- Gives lift to the heavy tail of a model submarine. Two lie one behind the other and should lift about 0.6 kg together.
- They sit in flooded space and must keep their volume at 5 m depth, 0.05 N/mm².
- Datum: hull axis, x aft from the bow collar's front face, y starboard, z up.
- Room: x 440 to 480 for the pair; the tail cone's inside narrows to 77 mm radius at x 480. A hand opening in the keel ends at x 440.
- Four pillars, 7.9 mm thick, pass through on a 60 mm radius at 45 degrees to the upright.
- A 4 mm propeller shaft turns on the axis.
- Two control links move fore and aft: one within y 47 to 61, z -22 to -14, the other the same turned a quarter, to y -22 to -14, z -61 to -47.
- The pair comes off aft together with the cone, past all of these. The aft float is bonded with epoxy to the mouths of the cone's four pillar sockets, at x 480, and the front float to the aft one.

Soft foam would shrink at depth and lose its lift, so this is rigid extruded polystyrene of the 300 kPa grade, six times the pressure at 5 m. It is cut flat from 20 mm board, and two thicknesses fill the 40 mm of room.

The disc has a 76.5 mm radius, 0.5 mm inside the cone at its tightest point. Less its openings, it keeps about 168 cm² of area, so 336 cm³, and lifts some 0.32 kg; the pair makes the 0.6 kg.

Every opening runs straight through, so the floats slide off aft with the cone. Four 8.5 mm holes clear the pillars and a 15 mm bore clears the shaft. Two slots, 18 mm wide and open to the rim, start 42 mm from the axis and leave 5 mm round the moving links. Both floats are the same piece.

CAD program (CadQuery, mm):

```python
"""Stern float. It comes off with the cone, along the pillars and past the shaft and the links.

Drawn about the hull axis with its front face at z = 0: here x is starboard, y up and z aft.
"""

from math import cos, radians, sin
import cadquery as cq

PILLAR_R = 60
PILLAR_ANGLES, PILLAR_BORE = (45, 135, 225, 315), 8.5
FLOAT_R = 76.5
FLOAT_T = 20
FLOAT_BORE = 15
FLOAT_WAY = (42, 18)
CHANNELS = {"plane": 0, "rudder": 90}
ROD_Z = -18


def dial(r, angle):
    """The point (y, z) at a clock angle."""
    return r * sin(radians(angle)), r * cos(radians(angle))


foam = (
    cq.Workplane("XY")
    .circle(FLOAT_R)
    .circle(FLOAT_BORE / 2)
    .pushPoints([dial(PILLAR_R, angle) for angle in PILLAR_ANGLES])
    .circle(PILLAR_BORE / 2)
    .extrude(FLOAT_T)
)

channel = (
    cq.Workplane("XY")
    .box(FLOAT_R, FLOAT_WAY[1], FLOAT_T, centered=(False, True, False))
    .edges("|Z")
    .fillet(5)
    .translate((FLOAT_WAY[0], ROD_Z, 0))
)
for angle in CHANNELS.values():
    foam = foam.cut(channel.rotate((0, 0, 0), (0, 0, 1), -angle))

result = foam
```
